The gripper of a bag-palletizing robot hangs in a box frame, and this is its side wall. Two per gripper, 1,000 a year; one drawing must serve both sides.

Datum: the tool flange's face and centre line. The frame's top plate ends 15 mm below the face, and its bottom plate begins at 435. Both are 230 mm wide, with M6 screws at −55, 0 and 55 mm, 7.5 mm in from their edge. At ±95 mm the wall meets:
- cross beams, M8 at 35, 75, 295 and 335 mm down;
- a long rail, also on the inside, M8 at 375 and 415;
- on one side only, a sensor arm, M8 at 120 and 180.

On the other side a valve block takes M5 screws at ±50, 235 down. The lifting cylinder pushes with 1.9 kN, shared by both walls. Fitters reach in here often.

Strength hardly matters: half of 1.9 kN on a wall 230 mm wide is nothing. Threads decide the thickness. M6 screws enter the upper and lower edges, and 15 mm of 6061 leaves 4.5 mm beside each thread. It also puts their centre 7.5 mm in, where the neighbours' holes are.

The plate is routed to 230 × 420 mm and fills the height between top and bottom plates, so it also sets their distance. Each edge has three M6 threads, 18 mm deep, made in a jig.

Twelve 9 mm holes take the screws of beams and rail. Four M8 threads serve the sensor arm, so it comes off from outside without a nut, and two 5.5 mm holes serve the valve block. Every plate has both sets: the pattern is symmetrical about the centre line, so one part fits either side and one spare covers both. Both rims are chamfered 0.3 mm for the fitters' hands.

The model, in CadQuery:

```python
"""Side plate."""

import cadquery as cq


def grid(xs, ys):
    return [(x, y) for x in xs for y in ys]


def both(*values):
    return [side * v for v in values for side in (-1, 1)]


EDGE_BREAK = 0.3
PITCH = {3: 0.5, 4: 0.7, 5: 0.8, 6: 1, 8: 1.25, 10: 1.5, 12: 1.75, 16: 2, 20: 2.5, 24: 3}
CLEAR = {3: 3.4, 4: 4.5, 5: 5.5, 6: 6.6, 8: 9, 10: 11, 12: 13.5, 16: 17.5, 20: 22, 24: 25}
BOX = (230, 380, 450)
PLATE = 15
SIDE_THICK = 15
PROFILE = (40, 80)


def tapped(m, length):
    """A cutter for a blind tapped hole along -y, drilled three pitches deeper than the thread."""
    d, depth = m - PITCH[m], length + 3 * PITCH[m]
    return (
        cq.Workplane("XY")
        .polyline([(0, 1), (m / 2, 1), (m / 2, -length), (d / 2, -length), (d / 2, -depth), (0, -depth - 0.3 * d)])
        .close()
        .revolve(360, (0, 0, 0), (0, 1, 0))
    )


SIDE_HEIGHT = BOX[2] - 2 * PLATE
BEAM_X, BEAM_Z, RAIL_Z = (BOX[0] - PROFILE[0]) / 2, (-PLATE - PROFILE[1] / 2, PLATE - BOX[2] + 1.5 * PROFILE[1]), PLATE - BOX[2] + PROFILE[1] / 2
EDGE_X = (-55, 0, 55)
BEAM_SCREWS, SLOT_SCREWS = grid(both(BEAM_X), [z + dz for z in BEAM_Z for dz in both(20)]), grid(both(BEAM_X), [RAIL_Z + dz for dz in both(20)])
ROOT_SCREWS, TERMINAL_SCREWS = grid(both(95), (-120, -180)), grid(both(50), [-235])

# The plate lies with its outer face up; y is the gripper's z.
plate = (
    cq.Workplane("XY")
    .center(0, -BOX[2] / 2)
    .rect(BOX[0], SIDE_HEIGHT)
    .extrude(SIDE_THICK)
    .faces("|Z")
    .edges()
    .chamfer(EDGE_BREAK)
)

plate = (
    plate.faces(">Z")
    .workplane(origin=(0, 0, SIDE_THICK))
    .pushPoints(BEAM_SCREWS + SLOT_SCREWS)
    .hole(CLEAR[8])
    .pushPoints(ROOT_SCREWS)
    .hole(8)
    .pushPoints(TERMINAL_SCREWS)
    .hole(CLEAR[5])
)

edge_hole = tapped(6, 18)
for x in EDGE_X:
    upper = edge_hole.translate((x, -PLATE, SIDE_THICK / 2))
    lower = edge_hole.rotate((0, 0, 0), (0, 0, 1), 180).translate((x, PLATE - BOX[2], SIDE_THICK / 2))
    plate = plate.cut(upper).cut(lower)

result = plate
```
